- What it does: closes the cable opening in a control cabinet's side wall and takes the cable glands.
- Opening: 100 × 100 mm, square, in a 1.5 mm steel wall. Datum: its centre and the wall's inner face.
- Neighbours: the cabinet's floor lies 98 mm below the centre, its rear wall 152 mm to the side. Inside there is ample depth.
- Number and size of the cables differ at each customer and are known only on site, where the installer makes the holes.
- Gland bodies should sit partly within the wall.
- Load: the pull of hanging cables.
- Oil mist must not get in.
- One per cabinet, 60 a year.

Nobody knows the cables in advance, so the pan is left blank. Sheet of 1.5 mm is easy to punch on site, and DC01 bends and welds well to the cabinet's own sheet.

It is a shallow tray, 103 mm square outside and 9.5 mm deep, with its rim against the inner face of the wall. Its inside measures 100 mm, flush with the opening. The floor then lies 9.5 mm behind the cabinet's outer face, and the glands sink in by that much.

The four walls also stiffen the floor against the cables' pull. All are bent from one blank. At the corners they leave a gap of 0.3 mm, and at its foot, where the bends end, a notch 3 mm square that opens into the tray by about 1.5 × 1.5 mm. The corner weld must close the gap and fill the notch too, or oil mist gets in there. The rim is welded round the opening, and then there is no joint left to seal.

The part in CadQuery (millimetres):

```python
"""Inlet pan. It is sold blank: the installer punches it for the glands of the supply and of the manipulator's cables.

The origin is the middle of the floor's face inside the cabinet; z points out of the cabinet, and the rim at z = 9.5 meets the wall's inner face.
"""

import cadquery as cq

SHEET = 1.5  # thickness and inner bend radius of the light covers
INLET_W = 100
INLET_D = 9.5


def pair(dx, y):
    return [(-dx, y), (dx, y)]


def folded(span, run, depth, t):
    """A channel of bent sheet along y, open at the top; the inner radius is one thickness."""
    outer = (
        cq.Workplane("XY")
        .box(span, run, depth, centered=(True, True, False))
        .faces("<Z")
        .edges("|Y")
        .fillet(2 * t)
    )
    inner = (
        cq.Workplane("XY", origin=(0, 0, t))
        .box(span - 2 * t, run, depth, centered=(True, True, False))
        .faces("<Z")
        .edges("|Y")
        .fillet(t)
    )
    return outer.cut(inner)


SEAM = 0.2  # each wall stops this far short of its neighbour's inner face; the corner weld closes the gap
w = INLET_W + 2 * SHEET
depth = INLET_D

t = SHEET
x = (w - t) / 2
walls = (
    cq.Workplane("XY", origin=(0, 0, 2 * t))
    .pushPoints(pair(x, 0))
    .box(t, w - 2 * (t + SEAM), depth - 2 * t, centered=(True, True, False))
)
channel = folded(w, w - 4 * t, depth, t).union(walls)

# The pan is square, so the other two walls are the same channel turned.
result = channel.union(channel.rotate((0, 0, 0), (0, 0, 1), 90))
```
